The stator core of a robot joint motor is stacked from these sheets to a length of 14. The stack is bonded on an aluminium tube of 71.94, which has one lengthwise groove: a 5 mm circle centred at radius 37.5. Outside it turn 42 magnets, each 6 wide, with their faces at radius 48.5 and about 1 T in the gap. There are 36 coils, each wound round its own tooth with ten turns of two 0.71 wires. The motor gives 8.6 Nm at peak, and its field alternates at 400 Hz at full speed. The winding may reach 120 °C. 500 motors a year.

At 400 Hz thick sheet would heat up, so the core uses 0.35 mm M270-35A. Thirty-nine sheets with bonding varnish make the 14, which is 19,500 a year: enough for a progressive die that punches slots and bore, then blanks the ring.

- **Outside:** 96, for an air gap of 0.5.
- **Teeth:** 3.6 wide. One magnet's flux gives 1 T × 6 / 3.6 = 1.7 T.
- **Back iron:** 2.5 deep. It carries half that flux, at 1.2 T.
- **Slots:** they open to the rim through mouths of 2, so the wire is laid in from outside. Widened tooth tips hold it.
- **Tongue:** a tab, part of a 4.9 circle, stands about 1 into the bore. It lines up the slots while the sheets are stacked, then enters the tube's groove, where it sets the stator's angle and takes its torque.

The model, in build123d:

```python
"""Lamination."""

import math
from build123d import *

STATOR_ID = 72
STATOR_OD = 96
SLOTS = 36
LAMINATION_T = 0.35
TOOTH_W, TOOTH_ROOT_R, TOOTH_NECK_R, SHOE_R, SLOT_MOUTH, SLOT_CORNER = 3.6, 38.5, 46.8, 47.2, 2, 0.25
TONGUE_D, TONGUE_H, TONGUE_PLAY = 5, 1, 0.1  # in each sheet's bore: it lines up the slots, clocks the stator and takes its torque
TONGUE_R = STATOR_ID / 2 - TONGUE_H + TONGUE_D / 2
AIR_GAP = 0.5


def polar(radius, angle):
    return radius * math.cos(math.radians(angle)), radius * math.sin(math.radians(angle))


def turned(point, angle):
    c, s = polar(1, angle)
    return point[0] * c - point[1] * s, point[0] * s + point[1] * c


def annulus(bore, outside):
    with BuildSketch() as ring:
        Circle(outside / 2)
        Circle(bore / 2, mode=Mode.SUBTRACT)
    return ring.sketch


def slot_outline():
    """A stator slot about +x, as corners (x, y, radius); its mouth runs out past the rim."""
    half = [(*turned((TOOTH_ROOT_R, -TOOTH_W / 2), 180 / SLOTS), SLOT_CORNER), (*turned((TOOTH_NECK_R, -TOOTH_W / 2), 180 / SLOTS), SLOT_CORNER),
            (SHOE_R, SLOT_MOUTH / 2, SLOT_CORNER), (STATOR_OD / 2 + AIR_GAP, SLOT_MOUTH / 2, SLOT_CORNER)]
    return [(x, -y, r) for x, y, r in half] + half[::-1]


def stator_slots(inset=0):
    with BuildSketch() as slot:
        with BuildLine():
            FilletPolyline(*[p[:2] for p in slot_outline()], radius=SLOT_CORNER, close=True)
        make_face()
        if inset:
            offset(amount=-inset)
    with BuildSketch() as slots:
        with PolarLocations(0, SLOTS, 180 / SLOTS):
            add(slot.sketch)
    return slots.sketch


def lamination_outline():
    with BuildSketch() as outline:
        add(annulus(STATOR_ID, STATOR_OD))
        with Locations((TONGUE_R, 0)):
            Circle((TONGUE_D - TONGUE_PLAY) / 2)
        add(stator_slots(), mode=Mode.SUBTRACT)
    return outline.sketch


with BuildPart() as lamination:
    extrude(lamination_outline(), LAMINATION_T, dir=(0, 0, 1))

result = lamination.part
```
